Crews change the batteries of a waterproof remote control often, so the seal under the battery door has to close again each time with only light screw force. The bay's mouth is 50 x 112 mm with 2 mm corners, the flat ledge round it is 5.2 mm wide, and the closed door stops 2 mm above that ledge on four round collars, 8 mm across, centred 33.5 mm to each side and 64.5 mm to each end of the bay's middle. It must seal to IP67 in salt water; the yearly quantity is 1,000.

Light screws and a plastic door call for a soft seal. Solid rubber would bow the door between its screws; closed-cell EPDM sponge does not, and it soaks up no water.

The sheet is 3 mm thick and closes to 2 mm, a squeeze of one third. The collars set that squeeze, so an over-tightened screw cannot crush it.

The frame is 4 mm wide: 50 x 112 mm inside, in line with the bay's mouth so that nothing overhangs the cells, and 58 x 120 mm outside. That leaves about 0.5 mm to each collar, and the four collars centre it as it is laid in. On the ledge, 1.2 mm stays free for the sponge to spread.

A steel-rule die cuts the ring in one piece, so there is no joint to leak.

The model, in FreeCAD:

```python
"""Door gasket."""

import FreeCAD as App
import Part
from FreeCAD import Vector

SEAL_T = 3
BAY = (50, 112)
BAY_LAND = 4


def oblong(width, length, radius, height):
    """A block with rounded upright edges, centred on the origin in x and y."""
    block = Part.makeBox(width, length, height, Vector(-width / 2, -length / 2, 0))
    uprights = [e for e in block.Edges if e.BoundBox.ZLength > height / 2]
    return block.makeFillet(radius, uprights)


outer, inner = [oblong(BAY[0] + 2 * grow, BAY[1] + 2 * grow, 2 + grow, SEAL_T) for grow in (BAY_LAND, 0)]
gasket = outer.cut(inner)

result = gasket
Part.show(result)
```
